Left half of the housing in which a toy arm's centre control slides. Positions: y back from the arm's turning axis, z up from the base floor, x from the seam.

- Control: a block 31.8 mm wide, z 2 to 31.4, with a runner ahead of it whose top is at z 17.6. Behind its step the runner's underside is at z 9.6. A crank wheel stands on it, so the top must be open.
- Brake: a 10 mm rubber pad in the block's side, at z 12.5, presses on the side wall with 7 N. Its centre travels from y 166 to 195.
- The block's front face must stop at y 157, the runner's step at y 135 on the way out. Pull: 30 N. Push: 52 N at the cylinder's peak of 5 bar, of which 41 N reach its eye and 11 N go into the brake.
- Master cylinder: eye 12.4 mm wide with a 4.2 mm hole, at y 96, z 27.5.
- Pinion at y 31, z 12.5, 7 mm wide with 6.4 mm hubs 4 mm long; it meshes upward with a gear whose teeth end at z 17.6. Its 3 mm square shaft runs back from y 19.6 through the control, and an 8 mm cross pin at y 22.5 turns with it.
- Hand rest: 17.8 mm round end at y 196.5, z 22, x 18.2.
- The right half brings screw bosses at y 46 and 148, z 5, and a 3.9 mm socket, 6.5 mm beyond the seam, for the tip of a peg through the cylinder's eye; a floor screw comes up at y 139, x 12.4.
- Room: x 28, z 35. At y 59 to 61 the base's wall leaves an opening of x 10.3, z 20.4. Behind y 181 the base leaves x 18.3 up to z 23, and from y 185 up to z 10.
- 50,000 a year.

The brief combines a slideway, two stops and three bearings, which suits one half shell that opens across the seam. It is moulded in ABS with a 1.8 mm wall.

The side wall's inner face is at x 16.2, which leaves the block 0.3 mm a side. It is plain where the brake pad rubs on it. The top is open to x 13, and the lip beyond that keeps the block down. A shelf over the runner guides it, and the shelf's rear end at y 157 is the front stop. A rib on the floor at y 135 stops the runner's step. Both are tied into the side wall, so the stops cost no extra piece.

Ahead of the slideway the shell narrows to a nose 10 mm deep. Two ribs hold the pinion by its hubs, and the roof is cut away above its teeth.

This half carries the 4 mm peg for the cylinder's eye, the wells for the two screw heads, and an outside socket 4 mm deep for the hand rest. A boss takes the floor screw.

CAD program (build123d, mm):

```python
"""Spine left. X is the brief's y, Y is its z plus 6, and Z is its x reversed: the half lies at negative Z."""

from math import asin, atan2, cos, dist, pi, radians, sin, tan
from build123d import *

DRAFT, SLIGHT = 1, 0.6  # degrees: walls; holes, ribs and bosses
WALL = 1.6
SCREW_L = 8
PILOT_D, CLEAR_D, BOSS_D, WELL_D, WELL_BOSS_D = 2, 2.9, 5.2, 5.5, 8
SPIGOT, SEAT = 1.2, 3
SHOULDER_RANGE = (-13, 33)
PIN_D = 4
EYE_D = 7.4
PLAY = 0.1
TAIL_HALF = 6.2
FLOOR = 6
REST_Y = 196.5
REST_Z = 28
REST_D = 20
REST_FROM = 18.2
REST_TO = 124
PINION_TEETH = 12
TABLE_TEETH = 60
SHAFT_Z = 18.5
SHAFT_FROM = 19.6
CROSS_PIN_Y = 22.5
CROSS_PIN_L = 8
PINION_W, PINION_HUB_D, PINION_HUB_L = 7, 6.4, 4
CROWN_ROOT = SHAFT_Z + PINION_TEETH / 2 + 1.25
SPINE_HALF, SPINE_WALL, SPINE_TOP, SPINE_HEEL, NOSE_HALF = 18, 1.8, 39.5, 214, 10
SPINE_SIDE = [(63, FLOOR, 2), (SPINE_HEEL, FLOOR, 2), (SPINE_HEEL, SPINE_TOP, 2), (155, SPINE_TOP, 40), (63, 31, 2)]
SPINE_SCREWS, SPINE_FLOOR_SCREWS, SPINE_FLOOR_X = [(46, 11), (148, 11)], (85, 139), 12.4
SPINE_SHELF, SPINE_STOP = 23.8, 135  # the roof of the runner's channel, and the rib that is the carriage's rear stop
WHEEL_Y = 198
CARRIAGE_FRONT = -34
RUNNER_ARCH = 15.6
CENTRE_TAIL = (96, 33.5)
SHOULDER = (25, 75)
RAM_AT = (-33, 74)
RAM_EYE = (6, 45)


def polar(origin, radius, angle):
    return origin[0] + radius * cos(radians(angle)), origin[1] + radius * sin(radians(angle))


def shifted(origin, offset, angle=0):
    return polar(polar(origin, offset[0], angle), offset[1], angle + 90)


def between(a, b):
    return b[0] - a[0], b[1] - a[1]


def bends(belt):
    """The direction in which the belt reaches each circle, and the angle through which it turns there."""
    ways = [atan2(b[1] - a[1], b[0] - a[0]) - asin((b[2] - a[2]) / dist(a[:2], b[:2])) for a, b in zip(belt[-1:] + belt, belt)]
    turns = [(out - way + pi) % (2 * pi) - pi for way, out in zip(ways, ways[1:] + ways[:1])]
    return [(way, turn + 2 * pi * (circle[2] > 0 and turn < -1e-9)) for way, turn, circle in zip(ways, turns, belt)]


def with_radius(circle, bend, radius):
    (x, y, r), (way, turn) = circle, bend
    move = 0 if radius == r else (r - radius) / cos(turn / 2)
    return x + move * sin(way + turn / 2), y - move * cos(way + turn / 2), radius


def rounded(corners):
    """The belt of a polygon whose corners (x, y, r) are rounded."""
    sharp = [(x, y, 0) for x, y, _ in corners]
    return [with_radius(point, bend, corner[2] * (1 if bend[1] > 0 else -1)) for point, bend, corner in zip(sharp, bends(sharp), corners)]


def oblong(x0, x1, y0, y1, r=0):
    return rounded([(x0, y0, r), (x1, y0, r), (x1, y1, r), (x0, y1, r)])


def offset(belt, inset, least=0):
    """The belt moved inward. Sharp corners stay sharp, and no outside corner gets a radius under least."""
    out = []
    for (x, y, r), bend in zip(belt, bends(belt)):
        radius = max(r - inset, least, 0.1) if r > 0 else min(r - inset, -0.1) if r < 0 else least * (bend[1] > 0)
        out.append(with_radius((x, y, r - inset), bend, radius))
    return out


def wire(belt, z):
    def on(circle, way):
        return Vector(circle[0] + circle[2] * sin(way), circle[1] - circle[2] * cos(way), z)

    edges = []
    for last, circle, (way, turn) in zip(belt[-1:] + belt, belt, bends(belt)):
        edges.append(Edge.make_line(on(last, way), on(circle, way)))
        if circle[2]:
            edges.append(Edge.make_three_point_arc(on(circle, way), on(circle, way + turn / 2), on(circle, way + turn)))
    return Wire(edges)


def prism(belt, z0, z1, inset=0, edge=0, draft=DRAFT):
    """The outline at z0, extruded to z1 with draft (a negative draft widens), the far edge rounded."""
    lean = abs(z1 - z0) * tan(radians(draft))
    if inset or edge:
        belt = offset(belt, inset, edge + lean + 0.3 if edge else 0)
    solid = Solid.make_loft([wire(belt, z0), wire(offset(belt, lean), z1)], ruled=True)
    return solid.fillet(edge, solid.faces().sort_by(Axis.Z)[-1 if z1 > z0 else 0].edges()) if edge else solid


def turned(profile, axis=Axis.Z):
    """A profile of (radius, position along the axis), revolved."""
    across = Vector(0, 1, 0) if axis == Axis.X else Vector(1, 0, 0)
    return Solid.revolve(Face(Wire.make_polygon([axis.direction * h + across * r for r, h in profile])), 360, axis)


def post(at, d, z0, z1, draft=DRAFT, edge=0):
    """A round boss or hole, d across at z0."""
    solid = turned([(0, z0), (d / 2, z0), (d / 2 - abs(z1 - z0) * tan(radians(draft)), z1), (0, z1)])
    if edge:
        solid = solid.fillet(edge, solid.faces().sort_by(Axis.Z)[-1 if z1 > z0 else 0].edges())
    return solid.translate((at[0], at[1], 0))


def bore(start, end, d):
    way = Vector(end) - Vector(start)
    return Solid.make_cylinder(d / 2, way.length, Plane(start, z_dir=way))


def put(*solids):
    for solid in solids:
        add(solid)


def cut(*solids):
    for solid in solids:
        add(solid, mode=Mode.SUBTRACT)


def swelling(belt, height, edge, wall=0):
    """One swelling of a half shell, or with a wall the room inside it."""
    z0, inset, radius = (-1, wall, max(edge - wall, 0.4)) if wall else (0, 0, edge)
    if len(belt) == 1:
        return post(belt[0], 2 * (belt[0][2] - inset), z0, height - wall, edge=radius)
    return prism(belt, z0, height - wall, inset, radius)


def half_shell(swellings, wall=WALL, trim=()):
    put(*(swelling(*s) for s in swellings), *trim)
    cut(*(swelling(*s, wall) for s in swellings))


def pilot(at, z0, z1):
    return post(at, PILOT_D + 0.08, z0, z1, SLIGHT)


def screw_boss(at, height, tapped, tie=0):
    """Two half shells meet here: the tapped boss has a spigot, the other a recess for it and a well for the head. A tie joins it to the wall above or below."""
    if tapped:
        put(post(at, BOSS_D, -SPIGOT, height - 0.8, -SLIGHT))
        if tie:
            put(prism(oblong(at[0] - 2, at[0] + 2, *sorted((at[1], at[1] + tie * 3.8))), 0, height - 1.2, draft=-SLIGHT))
        cut(pilot(at, -SPIGOT, max(height - WALL, SCREW_L - SEAT + 0.6)))
    else:
        put(post(at, WELL_BOSS_D, 0, height - 0.8, -SLIGHT))
        cut(post(at, BOSS_D + 0.3, 0, SPIGOT, 0), post(at, CLEAR_D, 0, SEAT, 0), post(at, WELL_D, SEAT, height + 5, -SLIGHT))


def eye_boss(at, face, height, peg, d=PIN_D, spigot=1.8):
    """An eye swings between two of these: one carries the peg, the other a socket that fits its tapered tip."""
    put(post(at, max(EYE_D, d + 2.6), face, height - 0.8, -SLIGHT))
    if peg:
        put(post(at, d + 0.05, face, -face - spigot, SLIGHT, 0.6))
        cut(post(at, max(EYE_D - 3, d - 0.4), face + WALL, height + 5, -SLIGHT))
        if d > PIN_D:
            cut(post(at, d - 2 * WALL, face + WALL, -face / 2, SLIGHT))
    else:
        cut(post(at, d + 0.05 + PLAY - 4 * face * tan(radians(SLIGHT)), face, height - WALL, SLIGHT))


def floor_boss(x, floor, z, outer):
    """Takes a screw that comes up through the floor on which a half shell stands."""
    put(prism(oblong(x - 2.8, x + 2.8, floor + 0.8, floor + 9, 1), z - 2.8, outer - 1.2, draft=-SLIGHT))
    cut(bore((x, floor - 1, z), (x, floor + 7.5, z), PILOT_D))


RAM_PIN = shifted(SHOULDER, RAM_EYE)


def stroke(fixed_pin, joint, moving_pin, angles):
    """How far a cylinder goes in and out from the drawn pose."""
    return sorted(dist(fixed_pin, shifted(joint, between(joint, moving_pin), angle)) - dist(fixed_pin, moving_pin) for angle in angles)


CARRIAGE_PULL, CARRIAGE_PUSH = map(abs, stroke(RAM_AT, SHOULDER, RAM_PIN, SHOULDER_RANGE))
REST_L = REST_TO - REST_FROM
REST_SMALL = REST_D - 2 * REST_L * tan(radians(0.6))
FRONT_PINION = TABLE_TEETH / 2 + 1


def pinion_bearings(x, low, top, height):
    """Two ribs that hold a pinion by its hubs."""
    for x0 in (x - PINION_W / 2 - 0.25 - 1.8, x + PINION_W / 2 + 0.25):
        put(prism(oblong(x0, x0 + 1.8, low, top), 0, height, draft=-SLIGHT))
    reach = PINION_W / 2 + PINION_HUB_L + 0.5
    cut(bore((x - reach, SHAFT_Z, 0), (x + reach, SHAFT_Z, 0), PINION_HUB_D + 0.3))


tapped = False

wall, nose_top = SPINE_WALL, CROWN_ROOT - 2.7
x, gap = FRONT_PINION, PINION_W / 2 + 0.25
with BuildPart() as half:
    socket = post((REST_Y, REST_Z), REST_SMALL + 3.4, SPINE_HALF - 4, SPINE_HALF + 4)
    half_shell([(rounded(SPINE_SIDE), SPINE_HALF, 1.2), (oblong(SHAFT_FROM - 2.5, 70, FLOOR + 0.2, nose_top, 2), NOSE_HALF, 1.2)], wall, [socket])
    cut(post((REST_Y, REST_Z), REST_SMALL + 0.4, SPINE_HALF, SPINE_HALF + 5, -DRAFT))
    cut(prism(oblong(67, SPINE_HEEL + 5, 27, 50), -1, SPINE_HALF - 5))
    cut(prism(oblong(SPINE_HEEL - 9, SPINE_HEEL + 5, FLOOR + wall, SPINE_TOP - wall), -1, SPINE_HALF - wall))
    # The shelf guides the runner, and its end is the carriage's front stop; the rib on the floor is the rear stop
    put(prism(oblong(64, WHEEL_Y + CARRIAGE_FRONT - CARRIAGE_PUSH, SPINE_SHELF, SPINE_SHELF + 1.2), 0, SPINE_HALF - 1, draft=-SLIGHT))
    put(prism(oblong(SPINE_STOP, SPINE_STOP + wall, FLOOR + 1, RUNNER_ARCH - 1), 0, SPINE_HALF - 1, draft=-SLIGHT))
    eye_boss(CENTRE_TAIL, TAIL_HALF + 0.3, SPINE_HALF, peg=not tapped)
    # Pinion bearings, room for the cross pin, and screws
    cut(prism(oblong(x - gap, x + gap, SHAFT_Z, 30), -1, NOSE_HALF - wall))
    cut(prism(oblong(CROSS_PIN_Y - 1.8, CROSS_PIN_Y + 1.8, SHAFT_Z, 30), -1, CROSS_PIN_L / 2 + 0.5))
    pinion_bearings(x, FLOOR + 1, nose_top - 1, NOSE_HALF - 1)
    for at, height in zip(SPINE_SCREWS, (NOSE_HALF, SPINE_HALF)):
        screw_boss(at, height, tapped, tie=-1)
    floor_boss(SPINE_FLOOR_SCREWS[not tapped], FLOOR, SPINE_FLOOR_X, SPINE_HALF)
    if not tapped:
        mirror(about=Plane.XY, mode=Mode.REPLACE)

result = half.part
```
